- Core of a magnetic coupling in vacuum: it holds the inner magnets and passes 60 N or 1 Nm to a shaft. It should also close the magnets' flux.
- Datum: front face of the first magnets.
- Magnets: six rows of seven, each 12 long, 3 wide and 1.6 thick, flat inside and crowned outside to 4.6 from the axis. Polarity alternates round and along.
- A thin steel can, 9.3 bore, runs from -1.5 to 85.65 and must be sealed at both ends.
- Shaft: rear face at -7.15, with a 5 mm socket 11 deep and a 2 mm cross pin 4.5 inside.
- Two plastic bearings, 6 bore and 5 long, run loose, one beyond each end of the rows. A DIN 6799 clip, size 3.2, holds the rear one.
- Room: behind 91.7 only a 7.8 bore, to 94.7; the core may move 0.55 further in.
- No glue; 200 °C bake. 300 a year.

Magnetic stainless 430 closes the flux between neighbouring poles, and the magnets cling to it without glue. The ends and collars are turned, then six flats and six grooves are milled, indexing between them.

The groove floors lie 3.0 mm from the axis and are 3.06 mm wide. The ribs stand 0.45 mm up the magnets' sides and take the torque: 1000/3.2 = 313 N on 6 x 80 x 0.45 mm² is 1.4 MPa. They stop 2 mm short of each collar, for the cutter's run-out.

The collars are 84.15 mm apart, 2 mm wide and 9.28 mm across. They take the magnets' thrust and give the can a land to be welded to.

Outside them, 5.96 mm journals give each bearing 5.15 mm of length. The rear one ends in the clip's groove and a 5 mm stub, 93.15 mm from the datum. The front one steps down to a pinned spigot, 4.98 mm across and 9 mm long.

The part in OpenSCAD (millimetres):

```openscad
// Carrier.

$fn = 96;

EDGE = 0.3;
POLES = 6;
RANKS = 7;
MAGNET_L = 12;
SEAT_PLAY = 0.06;
ROW_PLAY = 0.15;
INNER_W = 3;
INNER_SEAT = 3;
CROWN_R = 4.6;
ROW_L = RANKS * MAGNET_L + ROW_PLAY;
CAN_BORE = 9.3;
CAN_PLAY = 0.02;
CORE_FLATS = 6.9;
COLLAR_L = 2;
RUNOUT_L = 2;
SPIGOT_D = 5;
SPIGOT_L = 9;
SPIGOT_PLAY = 0.02;
JOURNAL_D = 6;
JOURNAL_PLAY = 0.04;
END_PLAY = 0.15;
TAIL_D = 5;
TAIL_L = 1.2;
RIDER_L = 5;
CLIP_BORE = 3.2;
CLIP_GROOVE = 0.65;
NECK_L = RIDER_L + END_PLAY;
JOURNAL_AT = ROW_L + COLLAR_L;
CLIP_AT = JOURNAL_AT + NECK_L;
JOURNAL_END = CLIP_AT + CLIP_GROOVE + TAIL_L;
SHOULDER = -COLLAR_L - NECK_L;
PIN_D = 2;
PIN_AT = 4.5;

collar_d = CAN_BORE - CAN_PLAY;
journal_d = JOURNAL_D - JOURNAL_PLAY;
spigot_d = SPIGOT_D - SPIGOT_PLAY;

module shaft() {
    rotate_extrude()
        polygon([
            // spigot
            [0, SHOULDER - SPIGOT_L],
            [spigot_d / 2 - EDGE, SHOULDER - SPIGOT_L],
            [spigot_d / 2, SHOULDER - SPIGOT_L + EDGE],
            [spigot_d / 2, SHOULDER],
            [journal_d / 2, SHOULDER],
            // the collars take the magnets' thrust
            [journal_d / 2, -COLLAR_L],
            [collar_d / 2, -COLLAR_L],
            [collar_d / 2, -EDGE],
            [collar_d / 2 - EDGE, 0],
            [journal_d / 2, 0],
            [journal_d / 2, ROW_L],
            [collar_d / 2, ROW_L],
            [collar_d / 2, JOURNAL_AT - EDGE],
            [collar_d / 2 - EDGE, JOURNAL_AT],
            [journal_d / 2, JOURNAL_AT],
            // groove to DIN 6799
            [journal_d / 2, CLIP_AT],
            [CLIP_BORE / 2, CLIP_AT],
            [CLIP_BORE / 2, CLIP_AT + CLIP_GROOVE],
            [TAIL_D / 2, CLIP_AT + CLIP_GROOVE],
            [TAIL_D / 2, JOURNAL_END - EDGE],
            [TAIL_D / 2 - EDGE, JOURNAL_END],
            [0, JOURNAL_END]
        ]);
}

// the ribs between the seats take the torque
module ribs() {
    translate([0, 0, RUNOUT_L])
        linear_extrude(ROW_L - 2 * RUNOUT_L)
            difference() {
                rotate(180 / POLES)
                    circle(r = CORE_FLATS / 2 / cos(180 / POLES), $fn = POLES);
                for (i = [0 : POLES - 1])
                    rotate(i * 360 / POLES)
                        translate([INNER_SEAT, -(INNER_W + SEAT_PLAY) / 2])
                            square([CROWN_R, INNER_W + SEAT_PLAY]);
            }
}

difference() {
    union() {
        shaft();
        ribs();
    }
    translate([0, 0, SHOULDER - PIN_AT])
        rotate([0, 90, 0])
            cylinder(d = PIN_D, h = 2 * SPIGOT_D, center = true);
}
```
